A handwheel tilts the drum of a cement mixer. This part joins its hub to its rim. Distances along the axis are from the hub's outer end, inward or outward.

- Hub: a tube of 50.8 mm. A bolt head across it reaches to 16 mm inward of the end; the part is welded outside that.
- Rim: a hoop of 25.4 mm tube, 446 mm in diameter at its centreline, with its middle plane 38 mm outward. That leaves room for a gloved hand between rim and stand.
- Turning load: 90 Nm, from two hands.
- Sideways load: 300 N at any one point of the rim, when someone leans on it or drags the machine by it.
- No sharp edges where hands go.
- Outdoors; 3,000 a year.

Turning is easy on flat spokes: 22.5 Nm on each of four, 46 mm wide, gives only 13 MPa. Leaning on the rim is the hard case. If one spoke takes it all, 300 N × 187 mm = 56 Nm, and a 46 × 4.76 mm strip has 174 mm³, so 323 MPa. S235 would bend; I use S355, in its cold-forming grade.

One laser-cut cross replaces four loose spokes and locates itself on the hub with a 51.1 mm hole. Each spoke is bent outward by 13.5 degrees, 36 mm from the axis. This carries the rim out to its plane while the middle stays flat on the hub.

The inner corners between spokes have a 12 mm radius, which leaves about 12 mm of plate round the hole. The spokes' ends are cut to the rim's inner curve, so they meet the tube across their full width for welding. The laser leaves the spokes' edges square and sharp, right up to the rim where hands go, and powder coat alone doesn't blunt them. So the spokes' long edges and the corners between them are rounded to 0.5 mm, before bending, while the cross is still flat. The edges of the hole and of the spokes' ends may stay square, as they sit against the hub and the rim. Powder coat covers the finished wheel.

The model, in CadQuery:

```python
"""Spoke cross. z = 0 is the inner face of its flat middle, 9 mm inward of the hub's outer end; z points outward."""

from math import cos, radians, sin
import cadquery as cq

PLATE = 4.76
SLEEVE_D = 50.8
SPOKES = 4
SPOKE_W = 46
SPOKE_ROOT = 36
SPOKE_DISH = 13.5
RIM_R = 223
RIM_TUBE = 25.4
EDGE_R = 0.5  # rounded before bending, for the hands

DISH = radians(SPOKE_DISH)
SPOKE_START = SPOKE_ROOT + 1.5 * PLATE * sin(DISH)
SPOKE_REACH = (RIM_R - SPOKE_START) / cos(DISH)

half, length = SPOKE_W / 2, SPOKE_REACH - RIM_TUBE / 2
sag = half**2 / (2 * RIM_R - RIM_TUBE)

middle = (
    cq.Workplane("XY")
    .rect(2 * SPOKE_ROOT, SPOKE_W)
    .extrude(PLATE)
    .union(cq.Workplane("XY").rect(SPOKE_W, 2 * SPOKE_ROOT).extrude(PLATE))
    .edges("|Z")
    .edges(cq.selectors.BoxSelector((-half - 1, -half - 1, -1), (half + 1, half + 1, PLATE + 1)))
    .fillet(SPOKE_ROOT - half - 1)
    .faces(">Z")
    .workplane(origin=(0, 0, 0))
    .hole(SLEEVE_D + 0.3)
)

bend = (
    cq.Workplane("XZ", origin=(0, SPOKE_ROOT, 0))
    .center(0, PLATE / 2)
    .rect(SPOKE_W, PLATE)
    .revolve(SPOKE_DISH, (0, 1.5 * PLATE), (1, 1.5 * PLATE))
)

flange = cq.Plane(
    origin=(0, SPOKE_ROOT + 2 * PLATE * sin(DISH), 2 * PLATE * (1 - cos(DISH))),
    xDir=(1, 0, 0),
    normal=(0, -sin(DISH), cos(DISH)),
)
spoke = (
    cq.Workplane(flange)
    .moveTo(-half, 0)
    .lineTo(half, 0)
    .lineTo(half, length - sag)
    .threePointArc((0, length), (-half, length - sag))
    .close()
    .extrude(PLATE)
    .union(bend)
)

cross = middle
for k in range(SPOKES):
    cross = cross.union(spoke.rotate((0, 0, 0), (0, 0, 1), 360 * k / SPOKES))

# Each fillet runs on round the bends and an inner corner, from one spoke to the next
long_edges = [edge for edge in cross.faces("|X or |Y").edges().vals() if edge.Length() > SPOKE_W]
result = cross.newObject(long_edges).fillet(EDGE_R)
```
